- Carries a propeller on the end bell of a drone's motor. This one is for rotors that turn anticlockwise, seen from above.
- Datum: the bell's face, z = 0, on the shaft's axis.
- Bell: a pilot 9.96 across and 2.5 high; four M3 threads, 6 deep, on an 18 circle; seat about 28 across.
- Propeller: hub 33 across, 13 thick, bore 8.1; then a washer 3.5 thick and an M8 nut 6.8 high.
- The hub's underside must stand at least 19 above the bell, or the blades come too near the frame when the motor tilts.
- Load: 84 N of thrust, 2.1 N m of torque, up to 8,000 rpm.
- Outdoors.
- 20 a year.

The propeller is driven by friction under its nut. At a mean radius of 10 and a friction of 0.2, 2.1 N m needs about 1,050 N of clamping. On the M8 thread's stress area, 36.6 mm², that is 29 MPa, so 7075-T6 bears it at a third of steel's weight. A right-hand thread suits this rotor, since drag on the propeller tightens the nut.

The part is round, so it is turned from bar, then drilled and fluted on a mill.

- The body is 29 across and 21 high, which lifts the hub 2 above the least height.
- A 10 mm recess, 3 deep, centres it on the bell's pilot.
- The stud is 35 long; hub, washer and nut take 23.3.
- Four screws sit in 6 mm counterbores, sunk to 7 above the bell. M3 x 12 screws then enter it by 5, and their heads stay below the hub.
- Sixteen flutes, 0.8 deep, run down its side.

The model, in CadQuery:

```python
"""Adapter. Is screwed to the motor's bell, and carries the propeller on its M8 stud."""

import cadquery as cq

CLEAR_M3 = 3.4
ADAPTER_D, ADAPTER_H, ADAPTER_CIRCLE = 29, 21, 18
ADAPTER_PILOT, ADAPTER_SEAT, ADAPTER_COUNTERBORE = (10, 3), 7, 6
FLUTES, FLUTE_D, FLUTE_DEEP = 16, 6, 0.8
STUD_D = 8
STUD_LONG = 35
STUD_EDGE = 0.8
PILOT_LEAD = 0.3

body = cq.Workplane("XY").circle(ADAPTER_D / 2).extrude(ADAPTER_H)
stud = (
    cq.Workplane("XY")
    .circle(STUD_D / 2)
    .extrude(ADAPTER_H + STUD_LONG)
    .faces(">Z")
    .edges()
    .chamfer(STUD_EDGE)
)
flutes = (
    cq.Workplane("XY")
    .polarArray(ADAPTER_D / 2 + FLUTE_D / 2 - FLUTE_DEEP, 180 / FLUTES, 360, FLUTES)
    .circle(FLUTE_D / 2)
    .extrude(ADAPTER_H)
)

# The pilot that centres it on the bell, and its four sunk screws
pilot_d, pilot_deep = ADAPTER_PILOT
pilot = (
    cq.Workplane("XZ")
    .polyline([
        (0, 0),
        (pilot_d / 2 + PILOT_LEAD, 0),
        (pilot_d / 2, PILOT_LEAD),
        (pilot_d / 2, pilot_deep),
        (0, pilot_deep),
    ])
    .close()
    .revolve(360, (0, 0, 0), (0, 1, 0))
)

result = (
    body.union(stud)
    .cut(flutes)
    .cut(pilot)
    .copyWorkplane(cq.Workplane("XY", origin=(0, 0, ADAPTER_H)))
    .polarArray(ADAPTER_CIRCLE / 2, 45, 360, 4)
    .cboreHole(CLEAR_M3, ADAPTER_COUNTERBORE, ADAPTER_H - ADAPTER_SEAT)
)
```
